Stacked plastic trays, 312 mm wide and 20 mm high, rise and sink through a bay, and this part guides their left side from 335 to 1,650 mm above the floor. It mounts on the front of an upright flange that faces the operator, 120 mm behind the machine's front, covering 195 to 245 mm left of the bay's middle, where a side wall bounds it, with M5 threads 214 mm left of the middle at heights of 535, 950 and 1,360 mm. The guiding face must be settable, with 1 mm of side play in one bay and 3 mm in the other, and should be able to move in for trays some 5 mm narrower on each side; a portion of trays 380 mm high may lean on it with 50 N, there is free depth to 250 mm, and 12 are needed a year.

One long smooth face and one mounting flange make an angle, so it is laser-cut from 3 mm stainless steel 304 and bent once. The laser leaves sharp edges, and hands reach past them to load the bay, so they are all broken by 0.3 mm, by brushing before the part is bent. It is 1,315 mm tall and covers the whole way of the trays without a joint that could catch a rim.

The guiding leg is 87 mm deep. With 50 N at its free edge, spread over 380 mm, the bend sees 50 x 84 / 570 mm³ = 7 MPa and the edge gives about 0.14 mm by bending, counting the flange's free 38 mm. But only the screws hold the flange, and the top 290 mm stand free above the last one. There the angle also twists under 50 x 84 / 380 = 11.1 N mm per mm, by 11.1 x 290² / (2 x 77,000 MPa x 1,494 mm⁴) = 0.0041 rad, which is 0.34 mm at the edge. The 0.5 mm in all stays within the 1 mm of play. A 2 mm sheet would give 0.5 x (3/2)³ = 1.7 mm and exceed the play by 0.7 mm, so the sheet is 3 mm thick.

The flange reaches 82 mm sideways and overlaps the support. Its three level slots are 34 mm long and 5.5 mm wide, centred 56 mm from the guiding face. An M5 x 10 screw can travel 14 mm each way in them, so the same part sets either play and moves in for narrower trays.

CAD program (FreeCAD, mm):

```python
"""Tray guide left. x = 0 is the guiding face, with the trays at +x; y = 0 is the front of the support, with +y to the rear; z = 0 is 335 above the floor."""

import math
import FreeCAD as App
import Part
from FreeCAD import Vector

STRIP = 3
EDGE_BREAK = 0.3  # on all cut edges, as hands reach past them; brushed before bending
Z_HORN = 1650
Z_LINER = 335
GUIDE_X, GUIDE_DEPTH, GUIDE_SCREW_X, GUIDE_SCREW_ZS = 158, 87, 214, (535, 950, 1360)
CLEARANCE = {3: 3.4, 4: 4.5, 5: 5.5, 6: 6.6, 8: 9, 10: 11, 12: 13.5}
FLANGE = 82


def bend_radius(t):
    return t if t < 3 else math.ceil(1.25 * t)


def slot(x, z, length, width):
    """A cutter through the front flange, with its long side along x."""
    r = width / 2
    h = length / 2 - r
    y = -STRIP - 1
    a, b = Vector(x - h, y, z - r), Vector(x + h, y, z - r)
    c, d = Vector(x + h, y, z + r), Vector(x - h, y, z + r)
    wire = Part.Wire([
        Part.LineSegment(a, b).toShape(),
        Part.Arc(b, Vector(x + h + r, y, z), c).toShape(),
        Part.LineSegment(c, d).toShape(),
        Part.Arc(d, Vector(x - h - r, y, z), a).toShape(),
    ])
    return Part.Face(wire).extrude(Vector(0, STRIP + 2, 0))


hand = -1
height = Z_HORN - Z_LINER
rear = GUIDE_DEPTH - STRIP

# Folded section
r_in = bend_radius(STRIP)
r_out = r_in + STRIP
bend_x, bend_y = hand * r_out, r_in
diagonal = math.sqrt(0.5)

p1 = Vector(hand * FLANGE, -STRIP, 0)
p2 = Vector(bend_x, -STRIP, 0)
outer_mid = Vector(bend_x - hand * r_out * diagonal, bend_y - r_out * diagonal, 0)
p3 = Vector(0, bend_y, 0)
p4 = Vector(0, rear, 0)
p5 = Vector(hand * STRIP, rear, 0)
p6 = Vector(hand * STRIP, bend_y, 0)
inner_mid = Vector(bend_x - hand * r_in * diagonal, bend_y - r_in * diagonal, 0)
p7 = Vector(bend_x, 0, 0)
p8 = Vector(hand * FLANGE, 0, 0)

section = Part.Wire([
    Part.LineSegment(p1, p2).toShape(),
    Part.Arc(p2, outer_mid, p3).toShape(),
    Part.LineSegment(p3, p4).toShape(),
    Part.LineSegment(p4, p5).toShape(),
    Part.LineSegment(p5, p6).toShape(),
    Part.Arc(p6, inner_mid, p7).toShape(),
    Part.LineSegment(p7, p8).toShape(),
    Part.LineSegment(p8, p1).toShape(),
])
part = Part.Face(section).extrude(Vector(0, 0, height))

for z in GUIDE_SCREW_ZS:
    part = part.cut(slot(hand * (GUIDE_SCREW_X - GUIDE_X), z - Z_LINER, 34, CLEARANCE[5]))


def is_bend_line(edge):
    """An upright edge between a flat and the bend."""
    centre = edge.CenterOfMass
    return edge.BoundBox.ZLength > height - 1 and abs(centre.x) < FLANGE - 1 and centre.y < rear - 1


# all but the bend lines and the short edges across the thickness
cut_edges = [e for e in part.Edges if e.Length > STRIP + 0.1 and not is_bend_line(e)]
part = part.makeChamfer(EDGE_BREAK, cut_edges)

result = part
Part.show(result)
```
